Design the large wheel of a servo's third gear stage. A hardened pinion drives it: 13 teeth, module 0.5, 20° pressure angle, shift +0.3, 16 mm away. At stall the tooth force is 220 N, for 2 s at a time; the wheel hands 2.8 N·m to a coaxial steel pinion whose end measures 10.03 mm and is cut to suit the wheel's thickness.

Space is tight. With the output gear's top face as zero, the driving teeth reach from 0 to 3.7, and a ball bearing hangs over part of the wheel at 4.1. End play lets our gear rise 0.1 mm or sink 0.2, and the output gear rise 0.15. The output's collar, 8.6 mm across with a 0.5 mm fillet at its foot, stands 17.7 mm from our axis. Yearly need: 20,000.

Between the output gear and the bearing there are 4.1 mm. The wheel takes 3 of them, from 0.7 to 3.7. That keeps it clear of the collar's 0.5 mm fillet and leaves 0.4 mm under the bearing for the end play.

The centre distance gives 2 × 16 / 0.5 less 13 = 51 teeth. The shift of −0.3 balances the pinion's and also holds the tip circle to 26.2 mm, which passes the collar with 0.3 mm to spare.

At 220 N over 3 × 0.5 mm the load is 147 MPa, some 440 MPa at the root with a form factor near 3. That asks for hardened steel: 16MnCr5, turned as a plain disc, hobbed, case-hardened and ground. The 10 mm bore takes the pinion's end with 0.03 mm of interference, and a lead-in on one side starts it square.

CAD program (CadQuery, mm):

```python
"""Third wheel, drawn upside down: Z = 0 is its upper face, 3.7 above the output gear's top face.

The pinion enters from below, at the lead-in on Z = 3."""

from math import acos, cos, pi, radians, sin, tan
import cadquery as cq


class Gear:
    """Involute spur teeth; the profile shift is in modules."""

    def __init__(self, module, teeth, shift=0):
        self.module = module
        self.teeth = teeth
        self.shift = shift

    @property
    def pitch_d(self):
        return self.module * self.teeth

    @property
    def tip_d(self):
        return self.pitch_d + 2 * self.module * (1 + self.shift)

    @property
    def root_d(self):
        return self.pitch_d - 2 * self.module * (1.25 - self.shift)


LEAD_IN = 0.3
THIRD_WHEEL = Gear(0.5, 51, -0.3)
PRESSURE_ANGLE, BACKLASH = 20, 0.025  # backlash comes off each tooth
THIRD_WHEEL_T = 3
THIRD_SEAT_D = 10


def polar(r, angle):
    return r * cos(angle), r * sin(angle)


def teeth(gear):
    """The gear's outline, with a tooth on +X and rounded roots."""
    angle, step = radians(PRESSURE_ANGLE), 2 * pi / gear.teeth
    base, root, tip = gear.pitch_d / 2 * cos(angle), gear.root_d / 2, gear.tip_d / 2
    foot = max(base, root + 0.3 * gear.module)
    thickness = gear.module * (pi / 2 + 2 * gear.shift * tan(angle)) - BACKLASH

    def half(r):
        roll = acos(min(base / r, 1))
        return thickness / gear.pitch_d + tan(angle) - angle - tan(roll) + roll

    flank = [(r, half(r)) for r in (foot, (foot + tip) / 2, tip)]
    arcs = [[(r, -a) for r, a in flank], [(tip, side * half(tip)) for side in (-1, 0, 1)], flank[::-1],
            [(foot, half(foot)), (root, step / 2), (foot, step - half(foot))]]
    outline = cq.Workplane("XY").moveTo(*polar(foot, -half(foot)))
    for k in range(gear.teeth):
        for arc in arcs:
            _, middle, end = [polar(r, k * step + a) for r, a in arc]
            outline = outline.threePointArc(middle, end)
    return outline.close()


gear = THIRD_WHEEL
thickness = THIRD_WHEEL_T
seat_d = THIRD_SEAT_D

result = (
    teeth(gear)
    .moveTo(0, 0)
    .circle(seat_d / 2)
    .extrude(thickness)
    .faces(">Z")
    .edges(cq.selectors.NearestToPointSelector((0, 0, thickness)))
    .chamfer(LEAD_IN)
)
```
